Design the middle shell of a small electric motor, 4,000 a year, which grips the steel stator core and joins two end castings 113 mm apart. From its front end, with angles anticlockwise from horizontal seen from the rear, the core (122.22 mm outside, -0.04/+0.07) lies from 18.5 to 88.5 mm; the castings' registers enter 5.5 mm and need bores of 121 mm in front and 122 mm behind; four M5 bolts run through on a 135 mm circle at 30, 120, 210 and 300°, and a 6 mm dowel enters each end by 7 mm on that circle at 150°. On top sit four M3 screws on a 31.8 mm square centred at 88 mm, an M4 earth screw at 65 mm and a 24 x 12 mm lead grommet at 100.5 mm; 13 mm screw heads on a 145 mm circle at 45° need access from behind, and the core must hold 28 N m at 110 °C.

The section is the same from end to end, so it is extruded in 6063-T6 and sawn. Bolt holes of 6 mm come with the extrusion, and so do corners relieved to 43 mm from the centre lines with a 10 mm radius, which clear the screw heads by 1 mm. Shallow grooves run along all four sides.

Aluminium also suits a shrink fit: at 170 °C the 122 mm bore opens 0.42 mm, more than the tightest interference of 0.29 mm. With the 122 mm bore held to H7 (0/+0.04 mm), the loosest has 0.14 mm cold and still 0.02 mm at 110 °C. With 4 mm of wall at the flats that gives 0.75 MPa, and about 120 N m at a friction of 0.1.

Both bores are cut in one chucking, so the end castings line up. The step from 121 to 122 mm leaves a 0.5 mm shoulder at 18.5 mm that stops the core. The dowel holes are 6.1 mm and 8 mm deep, for a slip fit. The lead window and screw holes are milled and drilled from the top.

The part in FreeCAD (millimetres):

```python
"""Frame, with z = 0 at its front end, z toward the rear and y upward.

Names that end in _AT are distances behind the motor's mounting face, which lies 15 in front of that end.
"""

import math

import FreeCAD as App
import Part
from FreeCAD import Vector

LEAD_IN = 0.5
DOWEL_PLAY, DOWEL_LEAD = 0.1, 0.3  # a dowel is pressed into a reamed hole of one piece and slips into a drilled one of the other
CLEAR = {3: 3.4, 4: 4.5, 5: 5.5}  # clearance holes
FLANGE = 130
BOLT, BOLT_CIRCLE = 5, 135
BOLT_ANGLES = (30, 120, 210, 300)
LUG_ANGLES = (30, 60, 120, 150, 210, 240, 300, 330)  # the frame's holes
FRAME_BOLT_HOLE = 6  # those that the bolts pass stay as extruded, so they need more room than a drilled hole
FRAME_DOWEL, FRAME_DOWEL_ANGLE, DOWEL_HOLE_L = (6, 14), 150, 8  # ISO 2338, half in a bracket and half in the frame
FRAME_AT, FRAME_L = 15, 113
LUG, RELIEF_R, LUG_R = 43, 10, 2  # the reliefs clear the 13 mm screw heads by 1
FLANK_FLAT, FLANK_FALL = 28, 1
TOP_GROOVES, TOP_GROOVE_W = (24.5, 30.5, 36.5), 3
SIDE_GROOVES, SIDE_GROOVE_W = (21, 26.5), 2.5
GROOVE_DEPTH = 1.8
FRONT_REGISTER_D = 121
WINDOW_AT, WINDOW_W, WINDOW_L, WINDOW_R = 115.5, 24, 12, 4.1  # for the leads
EARTH_AT = 80
EARTH_SCREW = 4
STACK_AT = 33.5
STATOR_D = 122
POWER_AT = 103
SHELL_SCREWS = 31.8
SHELL_SCREW = 3


def slope(degrees):
    return math.tan(math.radians(degrees))


def polar(r, degrees):
    return r * math.cos(math.radians(degrees)), r * math.sin(math.radians(degrees))


def outline(points):
    """A face through the corners (x, y) or (x, y, radius)."""
    corners = [Vector(p[0], p[1], 0) for p in points]
    bends = []
    for i, (corner, point) in enumerate(zip(corners, points)):
        if len(point) == 2:
            bends.append((corner,))
            continue
        radius = point[2]
        back = (corners[i - 1] - corner).normalize()
        ahead = (corners[(i + 1) % len(corners)] - corner).normalize()
        half = back.getAngle(ahead) / 2
        reach = radius / math.tan(half)
        middle = corner + (back + ahead).normalize() * (radius / math.sin(half) - radius)
        bends.append((corner + back * reach, middle, corner + ahead * reach))
    edges = []
    for i, bend in enumerate(bends):
        edges.append(Part.LineSegment(bends[i - 1][-1], bend[0]).toShape())
        if len(bend) == 3:
            edges.append(Part.Arc(*bend).toShape())
    return Part.Face(Part.Wire(edges))


def rounded_rectangle(x, y, width, height, radius):
    """A rounded rectangle centred on (x, y)."""
    w, h = width / 2, height / 2
    return outline([(x + i * w, y + j * h, radius) for i, j in ((1, 1), (-1, 1), (-1, -1), (1, -1))])


def within(profile):
    """All between a profile (r, z) and the axis, revolved about z."""
    points = [(0, profile[0][1]), *profile, (0, profile[-1][1])]
    return revolved(points)


def revolved(points):
    """Half a section (r, z), revolved about z."""
    wire = Part.makePolygon([Vector(r, 0, z) for r, z in points + points[:1]])
    return Part.Face(wire).revolve(Vector(0, 0, 0), Vector(0, 0, 1), 360)


def seat(d, mouth, floor, lead=LEAD_IN):
    """The profile of a bore with its lead-in."""
    return [(d / 2 + lead, mouth), (d / 2, mouth + math.copysign(lead, floor - mouth)), (d / 2, floor)]


def blind_hole(d, depth):
    """A drilled hole down from z = 0, with its lead-in and the drill's point."""
    return revolved([(0, 0), *seat(d, 0, -depth, DOWEL_LEAD), (0, -depth - d / 2 * slope(20))])


def body_outline():
    """The outline that frame and brackets share: flat sides and relieved corners."""
    half = FLANGE / 2
    quarter = [(half, FLANK_FLAT), (half - FLANK_FALL, LUG, LUG_R), (LUG, LUG, RELIEF_R), (LUG, half, LUG_R)]
    upper = quarter + [(-x, *rest) for x, *rest in quarter[::-1]]
    return outline(upper + [(x, -y, *rest) for x, y, *rest in upper[::-1]])


DOWEL_PLACE = polar(BOLT_CIRCLE / 2, FRAME_DOWEL_ANGLE)
STACK_STOP = STACK_AT - FRAME_AT
FRAME_BORE = [*seat(FRONT_REGISTER_D, 0, STACK_STOP), *seat(STATOR_D, FRAME_L, STACK_STOP)[::-1]]
SHELL_HOLES = [(x * SHELL_SCREWS / 2, y * SHELL_SCREWS / 2) for x, y in ((1, 1), (-1, 1), (-1, -1), (1, -1))]

# extruded section
grooves = []
for side in (1, -1):
    for way in (1, -1):
        for x in TOP_GROOVES:
            grooves.append(rounded_rectangle(x * side, FLANGE / 2 * way, TOP_GROOVE_W, 2 * GROOVE_DEPTH, 0.5))
        for y in SIDE_GROOVES:
            grooves.append(rounded_rectangle(FLANGE / 2 * way, y * side, 2 * GROOVE_DEPTH, SIDE_GROOVE_W, 0.5))
cuts = [groove.extrude(Vector(0, 0, FRAME_L)) for groove in grooves]
for angle in LUG_ANGLES:
    d = FRAME_BOLT_HOLE if angle in BOLT_ANGLES else CLEAR[BOLT]
    cuts.append(Part.makeCylinder(d / 2, FRAME_L, Vector(*polar(BOLT_CIRCLE / 2, angle), 0)))
frame = body_outline().extrude(Vector(0, 0, FRAME_L)).cut(cuts)

# bore
frame = frame.cut(within(FRAME_BORE))

# window and screw holes in the top
top = App.Placement(Vector(0, FLANGE / 2, POWER_AT - FRAME_AT), App.Rotation(Vector(1, 0, 0), 90))
openings = [rounded_rectangle(0, WINDOW_AT - POWER_AT, WINDOW_W, WINDOW_L, WINDOW_R).extrude(Vector(0, 0, 10))]
for x, y in SHELL_HOLES:
    openings.append(Part.makeCylinder(SHELL_SCREW / 2, 10, Vector(x, y, 0)))
openings.append(Part.makeCylinder(EARTH_SCREW / 2, 10, Vector(0, EARTH_AT - POWER_AT, 0)))
frame = frame.cut([opening.transformed(top.toMatrix()) for opening in openings])

# dowel holes in both ends
dowel_hole = blind_hole(FRAME_DOWEL[0] + DOWEL_PLAY, DOWEL_HOLE_L)
front_hole = dowel_hole.rotated(Vector(0, 0, 0), Vector(1, 0, 0), 180).translated(Vector(*DOWEL_PLACE, 0))
rear_hole = dowel_hole.translated(Vector(*DOWEL_PLACE, FRAME_L))
frame = frame.cut([front_hole, rear_hole])

result = frame.removeSplitter()
Part.show(result)
```
